We need 30,000 a year of a cover that shuts the near side of a ballast pocket on a pool cleaner. The pocket goes right through an arm. In side view, from its centre, the arm's outline has corners at (-18.7, -17.2), (-4.7, -23.2), (10.3, -21.7), (28.3, 9.5) and (-20.0, 29.3) mm. Its walls are 3.7 mm thick, with a rebate 2 mm deep that leaves 2.5 mm of rim. The near face lies 24.1 mm from the mid-plane at the centre and leans out by 10 degrees toward positive y.

On the mid-plane, the third-to-fourth and fifth-to-first walls each carry a catch, 16 mm wide and 2.4 mm thick, reaching 6.3 mm in from the outline. A cover on the far side uses the same catches. The filling, 63 g of steel between foam, is 33 mm thick about the mid-plane and rests on the cover when the cleaner lies on its side. It stays shut for good, in sun and chlorinated water.

Since the pocket is never opened again, the cap snaps in and needs no screw or glue. It is moulded in ASA, in a two-plate tool with a slide at each of its two legs.

A 2 mm flange lies in the rebate with 0.15 mm of play all round, and follows the face's 10 degree lean. From there the cap is dished inward to a floor 16.5 mm from the mid-plane, where it holds the filling. The dish keeps the wall at 1.7 mm in the floor and 1.9 to 2.3 mm in the sloping sides.

Each leg reaches past the mid-plane and hooks 0.6 mm behind its catch. It is nearly 18 mm long and 1.7 mm thick at its root, so snapping in strains it by 1.5 × 1.7 × 0.6 / 17.75² = 0.5%, which ASA takes easily. The legs stand 4.2 mm off the catch's middle, which leaves the other half of each catch to the far cover's legs.

The part in build123d (millimetres):

```python
"""Near ballast cap."""

import math
from build123d import *

ARM_S = 215.3
ARM_T = 3.7
WEB_T = 2.4
FLOAT_POD = ((-183, 118, 3), (-217, 109.8, 110), (-243, 85.6, 3), (-192, 35.6, 3), (-153.6, 79.3, 3))
BALLAST_POD = ((-214, -85, 4), (-200, -91, 22), (-185, -89.5, 3), (-167, -58.3, 3), (-ARM_S, -38.5, 3))
FLOAT_Y, FLOAT_FLARE, BALLAST_Y, BALLAST_FLARE = 22.5, 6, 20, 10  # half width of each pod at its tip, and how it widens toward the tube
CAP_INSET, CAP_T, CAP_FLANGE, DISH_INSET = 2.5, 1.7, 2, (5, 7.8)
GATE_CORNER = 2  # each cap's corner at the gate, whose scar must clear the rebate
LEG_INSET, LEG_W, LEG_SHIFT, LEG_BARB, CATCH_W = 6.4, 6.4, 4.2, 0.7, 16
SLICES, SLICE_T, PLATES, PLATE_T, CUSHION_T = 3, 10, 3, 3, 12


def tan(degrees):
    return math.tan(math.radians(degrees))


def turns(corners):
    """For each corner: its place, its radius, the ways in and out, and the angle by which the outline turns left there."""
    points = [Vector(*corner[:2]) for corner in corners]
    for k, corner in enumerate(corners):
        a, b = (points[k] - points[k - 1]).normalized(), (points[(k + 1) % len(points)] - points[k]).normalized()
        yield points[k], corner[2] if len(corner) > 2 else 0, a, b, math.atan2(a.cross(b).Z, a.dot(b))


def inset(corners, by, least=0.4):
    """The corners of an anticlockwise outline, moved inward."""
    moved = []
    for point, radius, a, b, turn in turns(corners):
        point += Vector(-a.Y - b.Y, a.X + b.X) * (by / (1 + a.dot(b)))
        moved.append((point.X, point.Y, radius and max(radius - math.copysign(1, turn) * by, least)))
    return moved


def outline(corners):
    """A closed wire through corners (x, y) or (x, y, radius)."""
    rows, edges = list(turns(corners)), []
    legs = [radius * math.tan(abs(turn) / 2) for _, radius, _, _, turn in rows]
    for k in range(len(rows)):  # where two radii would overlap, the longer gives way
        over = legs[k] + legs[k - 1] + 0.05 - (rows[k][0] - rows[k - 1][0]).length
        if over > 0 and legs[k] + legs[k - 1]:
            legs[k if legs[k] > legs[k - 1] else k - 1] -= over
    bends = [(point - a * leg, point + b * leg, a) for (point, _, a, b, _), leg in zip(rows, legs)]
    for (start, end, way), following in zip(bends, bends[1:] + bends[:1]):
        if (end - start).length > 1e-6:
            edges.append(Edge.make_tangent_arc(start, way, end))
        edges.append(Edge.make_line(end, following[0]))
    return Wire(edges)


def oblong(x0, x1, y0, y1, radius=0):
    return (x0, y0, radius), (x1, y0, radius), (x1, y1, radius), (x0, y1, radius)


def extruded(corners, start, end, plane=Plane.XY):
    with BuildPart() as part:
        with BuildSketch(plane.offset(min(start, end))):
            add(Face(outline(corners)))
        extrude(amount=abs(end - start), dir=plane.z_dir)
    return part.part


def drafted(corners, start, end, draft, both=False):
    """An outline at z = start that narrows by draft on its way to end; with both, to either side."""
    far = outline(inset(corners, abs(end - start) * tan(draft)))
    wires = [Pos(0, 0, start) * outline(corners), Pos(0, 0, end) * far]
    return Solid.make_loft([Pos(0, 0, 2 * start - end) * far] * both + wires, ruled=True)


def pod_centre(pod):
    return sum(pod[k][0] for k in (0, 2, 3, 4)) / 4, sum(pod[k][1] for k in (0, 2, 3, 4)) / 4


def centred(pod):
    x, y = pod_centre(pod)
    return [(corner[0] - x, corner[1] - y, corner[2]) for corner in pod]


def pod_width(pod, height):
    if pod is FLOAT_POD:
        return FLOAT_Y + (pod[0][1] - height) * tan(FLOAT_FLARE)
    return BALLAST_Y + (height - pod[1][1]) * tan(BALLAST_FLARE)


def pod_face(pod):
    """Where the near face of a pod lies, about the pod's centre."""
    flare = -FLOAT_FLARE if pod is FLOAT_POD else BALLAST_FLARE
    return Pos(0, 0, pod_width(pod, pod_centre(pod)[1])) * Rot(flare, 0, 0)


def pod_walls(pod):
    """The middles of two opposite walls of a pod: x along the wall, y inward."""
    corners = centred(pod)
    return [Pos((a[0] + b[0]) / 2, (a[1] + b[1]) / 2) * Rot(0, 0, math.degrees(math.atan2(b[1] - a[1], b[0] - a[0]))) for a, b in ((corners[2], corners[3]), (corners[4], corners[0]))]


def cap_floor(pod):
    return SLICES * SLICE_T / 2 if pod is FLOAT_POD else PLATES * PLATE_T / 2 + CUSHION_T


def leg_strip(wall, side):
    """The strip along x in which a cap's leg stands at a wall."""
    middle = (wall * Pos(side * LEG_SHIFT, LEG_INSET + CAP_T / 2)).position.Y
    half = LEG_W / 2 * abs(Plane(wall).x_dir.Y) + 0.2
    return drafted(oblong(-100, 100, middle - half, middle + half), 35, -7, 0.6)


pod = BALLAST_POD
side = 1

corners, face, floor = centred(pod), pod_face(pod), cap_floor(pod)
corner = 9 if pod is FLOAT_POD else 2
wire = lambda by, least: outline(inset(corners, by, least))
flange, gated = inset(corners, CAP_INSET + 0.15, 0.8), 2 if pod is FLOAT_POD else 3
flange[gated] = (*flange[gated][:2], GATE_CORNER)
with BuildPart() as piece:
    add(extruded(flange, 0, 40))
    add(face * extruded(oblong(-60, 60, -60, 60), -CAP_FLANGE, 0), mode=Mode.INTERSECT)
    add(Solid.make_loft([Pos(0, 0, floor) * wire(LEG_INSET - 0.2, corner + 1), face * Pos(0, 0, -CAP_FLANGE) * wire(ARM_T, 1.5)], ruled=True))
    add(Solid.make_loft([Pos(0, 0, floor + CAP_T) * wire(DISH_INSET[1], corner), face * wire(DISH_INSET[0], 1)], ruled=True), mode=Mode.SUBTRACT)
    # Snap legs
    y, catch = LEG_INSET, -WEB_T / 2
    leg = [(y, floor), (y + 0.05, catch - 0.05), (y - LEG_BARB, catch - 0.05), (y - LEG_BARB, catch - 1.1), (y + 0.4, catch - 4), (y + 1.4, catch - 4), (y + CAP_T, floor)]
    for wall in pod_walls(pod):
        add(wall * extruded(leg, -CATCH_W, CATCH_W, Plane.YZ) & leg_strip(wall, side))
    if side < 0:
        mirror(about=Plane.XY, mode=Mode.REPLACE)

result = piece.part
```
